Right half of the box round a pole's rotor in a 400 A, 400 V changeover switch. Datum: rotor axis and parting plane z = 0; x points rearward, y up.

- Rotor: journal 37.76 mm, shoulder at z = 18.65. Its blades sweep a radius of 38 mm, up to z = ±6.5; their springs stay within 32 mm, up to z = ±9.5.
- Left half: four spigots 8.5 × 4 mm at x = ±29, y = ±50, round 5.6 mm sleeved tie rods.
- Next pole, 44 mm on: recess 41.2 × 1.5 mm round the rotor. Next deck: 88 mm behind.
- Terminals, 6 × 25 mm, leave at top and bottom, x = 0. The 5 mm knife across each ends at y = ±56.9 and must hold it in.
- Splitter plates, 1.2 mm: four per knife at 3.7 mm pitch, radius 26 to 49, centred 37° forward of +y and rearward of −y, up to z = 17.9.
- Clear pane, 35 × 44 × 1.5 mm, in front.
- Arc gas leaves at the upper rear, through a 7 × 13 × 38 mm wire pad.
- A 30 kA peak pushes a pole's conductors sideways with 490 N.
- 8 kV impulse.
- 4,000 a year.

The shell must insulate, stand an arc and position everything in the pole. BMC, a glass-filled thermoset, doesn't melt under the arc, and pressing it forms all the seats at once. Walls are 3 mm, drafted by 1°.

Window, gas outlet and terminal slots all open toward the parting plane, so the tool needs no slides. Where core and cavity shut on each other at the openings, they lean by 3°. The pad under the forward splitter plates ends at a radius of 57 mm, 0.2 mm inside the outer face of the front wall's shoulder. At 57.5 mm it would stand up to 0.3 mm out of it at z = 15 to 19, and be an undercut.

The 38 mm bore carries the rotor's journal. Round it a spigot of 41 × 1.4 mm enters the next pole and keeps the rotors in line. Four recesses of 8.7 mm take the left half's spigots, which overlap the joint round the tie rods.

Each terminal lies in a 6.1 mm slot, and its knife catches behind the end wall, so a cable can't pull it out. In a fault each takes half of 490 N on about 100 mm² of slot floor, or 2.4 MPa.

Slots 3 mm deep hold the splitter plates. Ribs form a baffle and the pocket for the wire pad, so the gas turns and cools before it leaves. It comes out close to live copper: the neutral's link lies 7.5 mm above the front deck's outlet, and the phases' bolt heads are within 20 mm of theirs. A breaking test must show that the gas starts no flashover there.

The part in CadQuery (millimetres):

```python
"""Right shell. The spigot round its journal centres the next pole."""

import math
import cadquery as cq

DRAFT = 1  # of walls, seats and bosses; half of it in grooves, on ribs and in the tie rods' holes; none in the journal's bore and the plates' slots
SHUT_OFF = 3  # draft where core and cavity shut on each other
POLE_W = 44
POLE_H = 120
DECK = 88
POLE_WALL = 3
POLE_ROOT_R, POLE_CORNER_R = POLE_WALL / 2, 2  # inside, along the floor and upright
TIE_RODS = [(x, y) for x in (-29, 29) for y in (-50, 50)]
TIE_BOSS, TIE_HOLE, TIE_SPIGOT, POLE_SPIGOT, SPIGOT_PLAY = 11.5, 6.2, (8.5, 4), (41, 1.4), 0.2  # spigots: across and high
PANE, PANE_T, PANE_SET = (31, 40), 1.5, 2.6
PANE_FRAME = (5.4, 64)  # the wall is thicker round the pane's groove: thick and long
TERMINAL_W = 25
TERMINAL_T = 6
TERMINAL_ROOT = 41
TERMINAL_SLOT, TERMINAL_MOUTH = (TERMINAL_T + 0.1, TERMINAL_W / 2 + 0.05), 0.8  # in each shell: wide and high; the depth of its flared mouth
KNIFE_W = 13
KNIFE_T = 5
JOURNAL_D = 38
ARC_ANGLE = 37
ARC_PITCH = 3.7
ARC_R = (26, 49)
ARC_T = 1.2
TERMINAL_SEAT_Y = 48.3
FILTER, FILTER_AT, FILTER_RIB, ARC_VENT = (7, 13, POLE_W - 2 * POLE_WALL), (37.1, 38.5), 2, (3, 28)  # in a pocket on the rear wall


def turned(body, angle):
    return body.rotate((0, 0, 0), (0, 0, 1), angle)


def pad(size, z0, z1, at=(0, 0), taper=0):
    """A rectangle from z0 to z1, narrowing by the taper."""
    shrink = 2 * abs(z1 - z0) * math.tan(math.radians(taper))
    return (
        cq.Workplane("XY", origin=(*at, z0))
        .rect(*size)
        .workplane(offset=z1 - z0)
        .rect(size[0] - shrink, size[1] - shrink)
        .loft(ruled=True)
    )


def drafted_boss(d, z0, z1, places=((0, 0),), draft=DRAFT):
    """d across at z0, narrowing toward z1."""
    return cq.Workplane("XY", origin=(0, 0, z0)).pushPoints(places).circle(d / 2).extrude(z1 - z0, taper=draft)


def rim_notch(wide, high, deep):
    """An opening in a moulding's wall, from the rim on z = 0 up to a roof so wide; the wall's outside faces +x at the origin. It leans on all sides, and so stands out of the wall as a wedge."""
    fall, lean = (high * math.tan(math.radians(angle)) for angle in (DRAFT, SHUT_OFF))
    across = (
        cq.Workplane("YZ")
        .polyline([(-wide / 2 - lean, 0), (wide / 2 + lean, 0), (wide / 2, high), (-wide / 2, high)])
        .close()
        .extrude(deep + lean, both=True)
    )
    return (
        cq.Workplane("XZ")
        .polyline([(-deep - fall, 0), (lean - fall, 0), (-fall, high), (-deep, high)])
        .close()
        .extrude(wide + lean, both=True)
        .intersect(across)
    )


def pole_outline(inset=0):
    front, rear, top, r = inset - DECK / 2, DECK / 2 - inset, POLE_H / 2 - inset, 1 if inset else 3
    half = [(rear, top), (front + 7, top), (front + 7, 44 - inset), (front + 2, 42 - inset), (front + 2, 32 - inset), (front, 30 - inset)]
    points = half + [(x, -y) for x, y in reversed(half)]
    return (
        cq.Sketch()
        .polygon(points + points[:1])
        .vertices("not (>Y or <Y)")
        .fillet(1)
        .reset()
        .vertices(">Y or <Y")
        .fillet(r)
        .reset()
    )


def pole_room(deep, rib, rib_at):
    """Inside a shell, round one rib and the tie rods' bosses, which are joined to the wall"""
    plan = (
        pole_outline(POLE_WALL)
        .push([(x, math.copysign(POLE_H / 2, y)) for x, y in TIE_RODS])
        .slot(POLE_H - 2 * abs(TIE_RODS[0][1]), TIE_BOSS, 90, mode="s")
        .reset()
        .push([rib_at])
        .rect(*rib, mode="s")
        .reset()
    )
    (face,) = plan
    wire = face.outerWire().offset2D(-POLE_CORNER_R)[0].offset2D(POLE_CORNER_R)[0]
    return (
        cq.Workplane("XY")
        .add(wire)
        .toPending()
        .extrude(deep, taper=DRAFT)
        .faces(">Z")
        .edges()
        .fillet(POLE_ROOT_R)
    )


def pole_openings():
    """The window, the gas outlet, and the shallow mouths of the terminals' slots."""
    window = rim_notch(PANE[1] - 0.5, PANE[0] / 2, 2 * POLE_WALL).translate((DECK / 2, 0, 0))
    outlet = rim_notch(ARC_VENT[0], ARC_VENT[1] / 2, POLE_WALL + 1).translate((POLE_H / 2, 0, 0))
    mouth = rim_notch(*TERMINAL_SLOT, TERMINAL_MOUTH).translate((POLE_H / 2, 0, 0))
    return [turned(window, 180), turned(outlet, 90).translate((FILTER_AT[0] + 1, 0, 0)), turned(mouth, 90), turned(mouth, -90)]


def pole_shell():
    """The right half of a pole, parted at z = 0."""
    wide, floor, front = POLE_W / 2, POLE_W / 2 - POLE_WALL, -DECK / 2
    body = cq.Workplane("XY").placeSketch(pole_outline()).extrude(wide, taper=DRAFT)
    body = body.cut(pole_room(floor, PANE_FRAME, (front + PANE_FRAME[0] / 2, 0)))
    body = body.cut(pad((PANE_T + 0.1, PANE[1] + 4.2), PANE[0] / 2 + 2.1, 0, at=(front + PANE_SET, 0), taper=-DRAFT / 2))
    bed = pad((4.5 * ARC_PITCH, ARC_R[1] - ARC_R[0] + 10), floor, floor - 4, at=(0, (ARC_R[0] + ARC_R[1] + 6) / 2), taper=DRAFT)  # ends inside the front wall's shoulder
    slots = (
        cq.Workplane("XY", origin=(0, (ARC_R[0] + ARC_R[1]) / 2, 0))
        .rarray(ARC_PITCH, 1, 4, 1)
        .rect(ARC_T + 0.16, ARC_R[1] - ARC_R[0] + 0.2)
        .extrude(floor - 1)
    )
    for turn, s in ((0, 1), (180, -1)):
        # seat of the terminal
        body = body.union(pad((KNIFE_W, 19), floor, KNIFE_T / 2 + 0.1, at=(0, s * TERMINAL_SEAT_Y), taper=DRAFT))
        body = body.cut(pad((TERMINAL_SLOT[0], 24), TERMINAL_SLOT[1], 0, at=(0, s * (TERMINAL_ROOT + 11.9)), taper=-DRAFT / 2))
        # slotted pad for the arc plates
        body = body.union(turned(bed, turn + ARC_ANGLE)).cut(turned(slots, turn + ARC_ANGLE))
    # The gas of both chutes expands in the pole, turns round a baffle, and is cooled in the filter. It leaves upward at the rear corner
    (thick, high, _), (x, y) = FILTER, FILTER_AT
    foot, top = y - high / 2 - FILTER_RIB, POLE_H / 2 - 1
    body = body.union(pad((FILTER_RIB, top - foot), floor, 0, at=(x - (thick + FILTER_RIB) / 2, (foot + top) / 2), taper=DRAFT / 2))
    body = body.union(pad((thick, FILTER_RIB), floor, 0, at=(x + ARC_VENT[0] - 0.5, foot + FILTER_RIB / 2), taper=DRAFT / 2))
    for opening in pole_openings():
        body = body.cut(opening)
    return body


result = (
    pole_shell()
    .cut(drafted_boss(TIE_SPIGOT[0] + SPIGOT_PLAY, 0, TIE_SPIGOT[1] + SPIGOT_PLAY, TIE_RODS))
    .union(drafted_boss(POLE_SPIGOT[0], POLE_W / 2, POLE_W / 2 + POLE_SPIGOT[1]))
    .cut(cq.Workplane("XY").circle(JOURNAL_D / 2).extrude(POLE_W))
    .cut(drafted_boss(TIE_HOLE, 0, POLE_W / 2, TIE_RODS, DRAFT / 2))
)
```
